Two covers, front and rear, enclose the servos in a reception robot's upper arm. This is the left front one.

Datum: shoulder roll axis, along y; y rearward, z up the hanging arm. Covers meet at y = 0.

- Upper metal link: outer faces at y ±25, with a 9 mm hole at z -72.
- Lower link: legs with outer faces at x ±25, 32 mm wide, from z -99 to -169.
- Rear cover: two pillars at x 0; the one at z -72 ends at y -8.2, the one at z -126 at y -9. Its 2.9 mm tapping screws reach to y -18.2.
- Shoulder fork: inner faces at y ±28; the arm swings 45 degrees in it.
- Elbow axis along x at z -198; fork inner faces at x ±28; 90 degrees of bend.
- Each servo passes a horn, 24 mm across, out to one side of its fork and an 8 mm idler boss to the other; at the shoulder the boss is in front.
- Cables of up to 3.5 mm enter at the inner side and leave below.
- No finger traps. Glossy white, unpainted; tools open straight. 400 a year.

The cover carries no arm load, but it must not rattle or twist on the links. I mould it in white ABS, 2.5 mm thick, or 2 mm where it is cut away for the forks, pulled along y.

Two 6 mm pillars end at y -9 and take the tapping screws. The lower one meets its mate in the rear cover face to face. At the upper one the rear pillar stops 0.8 mm short, so that screw never closes pillar on pillar. Instead, crossed ribs round the upper one press on the upper link's face at y -25, and the two covers clamp the link between them. Two more ribs at z -150 stand 0.05 mm off the lower link's legs and stop any twist.

At both joints the outside is cut to flats 27 mm from the middle, 1 mm inside the forks, with 26 mm openings for the horns and idler bosses. The elbow flats run out at a 27 degree slope, which pushes a finger aside as the arm bends. Slots at the inner side and the lower end pass the cables.

The part in CadQuery (millimetres):

```python
"""Left upper arm front."""

import math
import cadquery as cq

UPPER_ARM = 198  # roll axis to elbow
WALL = 2.5
DRAFT, SHUT = 0.7, 4  # degrees: on all that lies along a mould's pull, and on the edges of notches, where steel shuts on steel
SEAM = 0.4  # gap between two shells
RECESS = 0.8  # depth of the line round the arm above the elbow
FAR, DEEP = 400, 170  # beyond every shell; beyond its crown
UPPER_ROWS = [(-UPPER_ARM - 35, -35, 35, -35, 35, 2, 0), (-150, -36, 36, -36, 36, 2.1, 0), (-110, -36, 36, -37, 37, 2.2, 0), (-55, -33, 33, -36, 36, 2.2, 0), (31, -31, 31, -35, 35, 2.2, 0)]
UPPER_ENDS = (35, 31)  # depths of the domes at the elbow and at the top
JOINT_FLAT, JOINT_REACH, ELBOW_RAMP = 27, 26, 27  # the upper arm's cheeks at its two joints; at the elbow they run out at a slope, which pushes a finger aside
ELBOW_RING = 33
SERVO_T = 46
LINK_T = 2
LINK_W = 32
LINK_PEG = 27
LINK = UPPER_ARM / 2  # a link's base to its servo's axis
CLOCK_RIB_Z, CLOCK_RIB_PLAY = -150, 0.05  # ribs in the upper arm's covers bear on both legs of the lower link
ARM_JOINT = -9
CORE = {2.5: 2.05, 2.9: 2.3, 3: 2.5, 3.5: 2.8, 4: 3.3, 5: 4.2, 6: 5, 8: 6.8}  # pilot holes and tap drills
RIB = 1.2
UPRIGHT = cq.Plane(origin=(0, 0, 0), xDir=(0, 0, 1), normal=(0, 1, 0))  # rows rise along z


def section(x, y0, y1, z0, z1, n, mid):
    """The closed outline across X at x: y0 to y1 wide at mid, z0 to z1 high. n: 2 is an ellipse, 3 is full."""
    y, half, points = (y0 + y1) / 2, (y1 - y0) / 2, []
    for way, high in ((1, z1 - mid), (-1, z0 - mid)):
        turns = [k * math.pi / 400 for k in range(401)]
        fine = [cq.Vector(x, y + way * half * math.copysign(abs(math.cos(t)) ** (2 / n), math.cos(t)), mid + high * abs(math.sin(t)) ** (2 / n)) for t in turns]
        run = [0]
        for a, b in zip(fine, fine[1:]):
            run.append(run[-1] + (b - a).Length)
        for k in range(12):
            s = run[-1] * k / 12
            i = sum(r <= s for r in run) - 1
            points.append(fine[i] + (fine[i + 1] - fine[i]) * ((s - run[i]) / (run[i + 1] - run[i])))
    ends = [(points[k + 1] - points[k - 1]) * 0.5 for k in (6, 5)]  # it closes square, so that both sides are alike
    edge = cq.Edge.makeSpline(points[6:] + points[:6], tangents=ends, periodic=True, parameters=list(range(25)), scale=False)
    return cq.Wire.assembleEdges([edge])


def rounded(s, depth):
    """Rows that close the end s over depth, as a dome."""
    x, y0, y1, z0, z1, n, mid = s
    y, out = (y0 + y1) / 2, []
    for f in (0.2, 0.3, 0.4, 0.5, 0.6, 0.7, 0.8, 0.87, 0.93, 0.97, 0.99, 1):
        out.append((x + depth * (1 - math.sqrt(1 - f * f)), y + (y0 - y) * f, y + (y1 - y) * f, mid + (z0 - mid) * f, mid + (z1 - mid) * f, n, mid))
    return out


def even(rows):
    """Rows at even steps, on curves that pass through the given ones and never overshoot them."""
    steps = [math.hypot(b[0] - a[0], max(abs(v - u) for u, v in zip(a[1:5], b[1:5]))) for a, b in zip(rows, rows[1:])]
    rates = [[(v - u) / h for u, v in zip(a, b)] for a, b, h in zip(rows, rows[1:], steps)]
    slopes = [rates[0], *([2 * p * q / (p + q) if p * q > 0 else 0 for p, q in zip(a, b)] for a, b in zip(rates, rates[1:])), rates[-1]]
    out, count = [], min(2 * len(rows) - 1, 29)
    for i in range(count):
        s, k = i * sum(steps) / (count - 1), 0
        while k < len(steps) - 1 and s > steps[k]:
            s, k = s - steps[k], k + 1
        t, h = s / steps[k], steps[k]
        out.append([(1 + 2 * t) * (1 - t) ** 2 * a + t * (1 - t) ** 2 * h * p + t * t * (3 - 2 * t) * b + t * t * (t - 1) * h * q for a, b, p, q in zip(rows[k], rows[k + 1], slopes[k], slopes[k + 1])])
    return out


def body(wall=0):
    """A smooth solid through the upper arm's rows. With wall, the same so much under its skin."""
    rows = UPPER_ROWS
    near = [(rows[max(k - 1, 0)], rows[min(k + 1, len(rows) - 1)]) for k in range(len(rows))]
    rows = [(r[0], *(r[i] + wall * math.hypot(1, (b[i] - a[i]) / (b[0] - a[0])) * (1 if i % 2 else -1) for i in range(1, 5)), *r[5:]) for r, (a, b) in zip(rows, near)]
    start, end = [(r[0] + way * wall, *r[1:]) for way, r in ((1, rows[0]), (-1, rows[-1]))]
    rows = rounded(start, UPPER_ENDS[0] - wall) + rows[1:-1] + rounded(end, wall - UPPER_ENDS[1])[::-1]
    return cq.Solid.makeLoft([section(*r) for r in even(rows)]).moved(cq.Location(UPRIGHT))


def lean(depth, draft=DRAFT):
    return abs(depth) * math.tan(math.radians(draft))


def grown(outline, by):
    """The same closed outline, so much larger all round."""
    points = [cq.Vector(u, v, 0) for u, v in outline]
    sides = list(zip(points, points[1:] + points[:1]))
    turn = math.copysign(1, sum(a.cross(b).z for a, b in sides))
    outs = [(b - a).normalized().cross(cq.Vector(0, 0, 1)) * turn for a, b in sides]
    moved = [p + (m + n) * (by / (1 + m.dot(n))) for p, m, n in zip(points, outs[-1:] + outs, outs)]
    return [(p.x, p.y) for p in moved]


def prism(outline, levels=(60, 0, -60), full=0, draft=DRAFT):
    """A bar along Y through an outline in x and z. It is true at y = full, and widens away from there."""
    wires = [cq.Wire.makePolygon([cq.Vector(x, y, z) for x, z in grown(outline, lean(y - full, draft))], close=True) for y in levels]
    return cq.Solid.makeLoft(wires, True)


def rectangle(first, second):
    return [(first[i], second[j]) for i, j in ((0, 0), (1, 0), (1, 1), (0, 1))]


def flipped(points):
    """The other side's half of an outline, run the other way."""
    return [(-x, z) for x, z in points[::-1]]


def pin(d, start, end, spot, draft=DRAFT):
    """A round bar toward the front, with draft: d across at start, wider toward end."""
    x, z = spot
    return cq.Solid.makeCone(d / 2, d / 2 + lean(end - start, draft), abs(end - start), cq.Vector(x, start, z), cq.Vector(0, -1, 0))


def fin(start, end, first, second):
    """A rib along Y: between these limits of x and z at start, thicker toward end."""
    return prism(rectangle(first, second), (start, end), full=start)


def about(middle, wide):
    return middle - wide / 2, middle + wide / 2


def joint_notches(depth):
    """What the forks need free at both ends of the upper arm."""
    flat, reach, slope = JOINT_FLAT - depth, JOINT_REACH + depth, math.radians(ELBOW_RAMP)
    foot = JOINT_REACH - UPPER_ARM + depth * math.tan(slope / 2)
    cheek = [(flat, -FAR), (flat, foot), (flat + 20, foot + 20 / math.tan(slope)), (flat + 20, -FAR)]
    step = [(flat, -reach), (flat + 20, -reach - 3), (flat + 20, 60), (flat, 60)]
    crown = UPPER_ROWS[-1][0] - 1 - depth
    top = prism(rectangle((-50, 50), (crown, crown + 20)), draft=SHUT)
    steps = [cq.Workplane("YZ", origin=(-FAR, 0, 0)).polyline(outline).close().extrude(2 * FAR).val() for outline in (step, flipped(step))]
    return [top, *steps, prism(cheek), prism(flipped(cheek))]


UPPER_SCREWS = [(0, -LINK + LINK_PEG), (0, -LINK - LINK_PEG)]


def slot(middle, long, y0, y1):
    """A cable slot's outline, longest at the seam."""
    end = long / 2
    peak = end + lean(10, 2 * SHUT)
    return [(y0, middle - end), (0, middle - peak), (y1, middle - end), (y1, middle + end), (0, middle + peak), (y0, middle + end)]


skin, cavity = body(), body(WALL)
ring = ELBOW_RING - UPPER_ARM
groove = prism(rectangle((-50, 50), (ring, ring + 1))).cut(body(RECESS))

# For horns and idlers, and two slots for the cables.
shoulder_hole = cq.Workplane("XZ", origin=(0, FAR, 0)).circle(13).extrude(2 * FAR)
elbow_hole = cq.Workplane("YZ", origin=(-FAR, 0, -UPPER_ARM)).circle(13).extrude(2 * FAR)
side_slot = cq.Workplane("YZ", origin=(-16, 0, 0)).polyline(slot(4, 38, -7, 7)).close().extrude(-FAR)
end_slot = (
    cq.Workplane(cq.Plane(origin=(0, 0, -UPPER_ARM - 20), xDir=(0, 1, 0), normal=(0, 0, 1)))
    .polyline(slot(0, 13, -10, 18))
    .close()
    .extrude(-FAR)
)

shell = (
    cq.Workplane(obj=skin.cut(*joint_notches(0)))
    .cut(groove)
    .cut(cq.Workplane(obj=cavity.cut(*joint_notches(2))))
    .cut(shoulder_hole)
    .cut(elbow_hole)
    .cut(side_slot)
    .cut(end_slot)
)
front = cq.Workplane("XY").box(2 * FAR, FAR - SEAM / 2, 4 * FAR, centered=(True, False, True)).translate((0, -FAR, 0))

# Two crossed ribs round a pillar bear on the upper link. Two more ribs bear on the legs of the lower link.
leg = SERVO_T / 2 + LINK_T
pillars = [pin(6, ARM_JOINT, -50, spot, 0.55) for spot in UPPER_SCREWS]
u, v = UPPER_SCREWS[0]
gussets = [fin(-leg, -50, about(u, a), about(v, b)) for a, b in ((15, RIB), (RIB, 15))]
ribs = [fin(-2, -DEEP, sorted((side * (leg + CLOCK_RIB_PLAY + lean(LINK_W / 2 - 2)), side * 50)), about(CLOCK_RIB_Z, RIB)) for side in (1, -1)]

# Bosses and ribs end inside the shell's wall.
roots = cq.Workplane(obj=pillars[0].fuse(pillars[1], *gussets, *ribs)).intersect(cq.Workplane(obj=body(WALL / 2)))

result = shell.intersect(front).union(roots)

# The holes of bosses: straight as far as a screw grips, then with draft down to the wall.
for x, z in UPPER_SCREWS:
    hole = cq.Solid.makeCylinder(CORE[2.9] / 2, 10, cq.Vector(x, ARM_JOINT, z), cq.Vector(0, -1, 0))
    deep = pin(CORE[2.9], ARM_JOINT - 10, -34, (x, z), -0.5)
    result = result.cut(cq.Workplane(obj=hole.fuse(deep).intersect(cavity)))
```
